A compound gear in a servo needs its small half: a pinion that runs freely on a fixed 2 mm hardened pin and carries a 1 mm thick wheel.

Measure heights from the pinion's lower end, which rests on a bush. The carried wheel occupies 0.2 to 1.2. Its bore has 12 internal teeth, module 0.3, shift +0.35, 3.8 mm across the tips' side and 3.1 mm at the inner circle. The driven wheel stands 9 mm away at 1.7 to 3.1, with 48 teeth, module 0.3, 20°, shift −0.35, its teeth thinned by 0.03 mm for backlash. The pinion's teeth are thinned by as much, and the carried wheel's bore is cut to suit them. A second gear on the same pin begins at 3.6; it rests on this pinion, and the 0.2 mm end play for both lies above it.

Peak torque is 0.06 N·m, speed up to 3,200 rpm in both directions, in grease. We build 100,000 a year.

The mating wheel fixes module 0.3, and 4:1 from 48 teeth gives 12. A shift of +0.35 avoids undercut at so few teeth and cancels the wheel's −0.35, so the centres stay at 9 mm.

The root circle is 3.06 mm and the bore 2.03 mm, leaving a rim of only 0.5 mm. At peak the teeth carry 0.06 / 0.0018 = 33 N, or about 33 / (1.4 × 0.3) × 3 = 240 MPa at the root. Case-hardened 16MnCr5 takes that and resists wear on the pin as well.

The same teeth run the whole 3.6 mm length. Over the lower 1.2 mm they are turned down to 3.83 mm, which makes a 0.03 mm press in the carried wheel and a shoulder for it to seat against. The remaining 2.4 mm overlaps the driven wheel by 0.5 mm at each side. Hobbing cuts both in one pass.

CAD program (CadQuery, mm):

```python
"""First pinion."""

import math
import cadquery as cq

STAGES = [(0.3, 10, 50, 0.35, 0.03), (0.3, 12, 48, 0.35, 0.03), (0.3, 12, 48, 0.3, 0.015), (0.4, 13, 42, 0.25, 0.015)]
PRESSURE_ANGLE = 20
PINIONS = [(module, teeth, shift, backlash) for module, teeth, _, shift, backlash in STAGES]
PIN_BORE = 2.03
WHEEL_GAP = 0.5
STUB_PROUD = 0.2  # the turned-down teeth of a pinion or of the output shaft are pressed through its wheel
STUB_PRESS = {1: 0.03, 2: 0.03, 3: 0.02, 4: 0.03}  # the teeth carry the torque; the press is lighter where pinion and wheel are both hard
STUBS = {1: PINIONS[1], 2: PINIONS[2], 3: PINIONS[3], 4: (0.3, 26, 0, 0)}  # the teeth that carry each wheel
STUB_D = {1: 3.8, 2: 3.8, 3: 5.4, 4: 7.9}  # broached bore of each wheel, over its teeth
BELL_FACE, OUT_FACE = 1.4, 4.2  # width of the teeth of the second wheel and the output wheel
WHEEL_T = {1: 1, 2: 1.7, 3: 2.5, 4: OUT_FACE}  # thickness at the bore
PINION_FACE = {1: BELL_FACE + 2 * WHEEL_GAP, 2: WHEEL_T[3] + WHEEL_GAP + STUB_PROUD, 3: OUT_FACE + WHEEL_GAP}
PINION_L = {n: PINION_FACE[n] + WHEEL_T[n] + STUB_PROUD for n in PINION_FACE}


def polar(radius, angle):
    return radius * math.cos(angle), radius * math.sin(angle)


def tip_d(gear):
    module, teeth, shift, _ = gear
    return module * (teeth + 2 + 2 * shift)


def flank(gear):
    """Radius and half angle of a tooth at its root, where its involute starts, half way up and at its tip."""
    module, teeth, shift, backlash = gear
    alpha, pitch = math.radians(PRESSURE_ANGLE), module * teeth / 2
    base, root, tip = pitch * math.cos(alpha), pitch + module * (shift - 1.25), tip_d(gear) / 2
    thick = module * (math.pi / 2 + 2 * shift * math.tan(alpha)) - backlash

    def half(radius):
        roll = math.acos(min(base / radius, 1))
        return thick / (2 * pitch) + math.tan(alpha) - alpha - math.tan(roll) + roll

    start = max(base, root)
    return [(r, half(r)) for r in (root, start, (start + tip) / 2, tip)]


def toothed(gear):
    """Outline of an involute spur gear with a tooth on +x."""
    root, start, middle, tip = flank(gear)
    step = 2 * math.pi / gear[1]
    outline = cq.Workplane("XY").moveTo(*polar(root[0], -root[1]))
    for at in (k * step for k in range(gear[1])):
        outline = (
            outline.lineTo(*polar(start[0], at - start[1]))
            .threePointArc(polar(middle[0], at - middle[1]), polar(tip[0], at - tip[1]))
            .threePointArc(polar(tip[0], at), polar(tip[0], at + tip[1]))
            .threePointArc(polar(middle[0], at + middle[1]), polar(start[0], at + start[1]))
            .lineTo(*polar(root[0], at + root[1]))
            .threePointArc(polar(root[0], at + step / 2), polar(root[0], at + step - root[1]))
        )
    return outline.close()


def stubbed(n, length):
    """The teeth that carry wheel n; the end that is turned down for it lies on z = 0."""
    r, out, stub = (STUB_D[n] + STUB_PRESS[n]) / 2, tip_d(STUBS[n]), WHEEL_T[n] + STUB_PROUD
    turned = (
        cq.Workplane("XZ")
        .polyline([(r - STUB_PROUD, 0), (out, 0), (out, stub), (r, stub), (r, STUB_PROUD)])
        .close()
        .revolve(360, (0, 0), (0, 1))
    )
    return toothed(STUBS[n]).extrude(length).cut(turned)


n = 1

bore = cq.Workplane("XY").circle(PIN_BORE / 2).extrude(PINION_L[n])

result = stubbed(n, PINION_L[n]).cut(bore)
```
